- Drives a rod in a cylinder tube of 28.6 mm bore, both ways, with no metal touching the tube.
- Rod stud: 6.475 mm. Shoulder and nut clamp the piston with 2.4 kN through steel washers, 12.7 x 6.73 x 1.6 mm. The clamped length, washers included, is 14.2 mm.
- Seals: two U-cups, 22.2 x 28.6 x 3.2 mm; a split wear band 3.2 mm wide and 1.6 mm thick; an O-ring 6.5 x 1 mm on the stud.
- A urethane pad, 20.6 x 14.3 x 2.4 mm, must stay in one end face and stand 0.8 mm proud. Which end differs from unit to unit. It takes up to 1248 N at the end of the stroke.
- Air or oil, up to 22 bar on one face; up to 1248 N passes through the piston to the rod.
- -29 to 82 °C. 600 a year.

Five soft parts and two washers have to fit in 14.2 mm, so the grooves set the layout. The wear band sits in the middle, in a 25.3 mm groove, with a U-cup groove on each side. The body is 28.2 mm in diameter, 0.2 mm a side clear of the tube, and the band touches first.

Both faces have the same recess, 1.6 mm deep. The washer lies flush in it and the pad round the washer, 0.8 mm proud. The recess narrows from 20.4 mm at the floor to 19.9 mm at the mouth and so grips the pad. With like faces, either end can take it.

Under each washer an 8.1 mm counterbore makes room for the stud's O-ring. That leaves 67 mm² of bearing: (2400 + 1248) / 67 = 54 MPa, which 6061-T6 carries easily. The piston is turned from bar, with all grooves and the bore in one chucking so that they run true. The second recess follows after parting.

The model, in CadQuery:

```python
"""Piston."""

import cadquery as cq

INCH = 25.4
BORE = 1.125 * INCH
EDGE = 0.3  # broken edges
PISTON_D, PISTON_L, PISTON_BORE = 28.2, 14.2, 6.5
CUP_GROOVE_D = 0.875 * INCH
CUP_GROOVE_W = 3.5
CUP_Z = 4.35
BAND_T = INCH / 16
BAND_GROOVE_D, BAND_GROOVE_W = BORE - 2 * BAND_T - 0.1, 3.4
WASHER_T = 1.6
STUD_SINK_D = 8.1
STUD_SINK_L = 1.3
RECESS_D, RECESS_MOUTH_D = 20.4, 19.9  # a dovetail that keeps the pad


def half_section(*corners):
    """A sketch to revolve about Z, from corners given as (diameter, z)."""
    return cq.Workplane("XZ").polyline([(d / 2, z) for d, z in corners]).close()


def groove(inner, outer, middle, width):
    return (
        cq.Workplane("XY", origin=(0, 0, middle - width / 2))
        .circle(outer / 2)
        .circle(inner / 2)
        .extrude(width)
    )


face = PISTON_L / 2
floor = face - WASHER_T

recess = half_section(
    (0, face),
    (RECESS_MOUTH_D, face),
    (RECESS_D, floor),
    (STUD_SINK_D + 2 * EDGE, floor),
    (STUD_SINK_D, floor - EDGE),
    (STUD_SINK_D, floor - STUD_SINK_L),
    (0, floor - STUD_SINK_L),
).revolve(360, (0, 0), (0, 1))

piston = (
    cq.Workplane("XY")
    .circle(PISTON_D / 2)
    .extrude(PISTON_L / 2, both=True)
    .edges("%CIRCLE")
    .chamfer(EDGE)
    .faces(">Z")
    .workplane(origin=(0, 0, 0))
    .hole(PISTON_BORE)
    .cut(groove(BAND_GROOVE_D, BORE, 0, BAND_GROOVE_W))
    .cut(groove(CUP_GROOVE_D, BORE, -CUP_Z, CUP_GROOVE_W))
    .cut(groove(CUP_GROOVE_D, BORE, CUP_Z, CUP_GROOVE_W))
    .cut(recess)
    .cut(recess.mirror("XY"))
)

result = piston
```
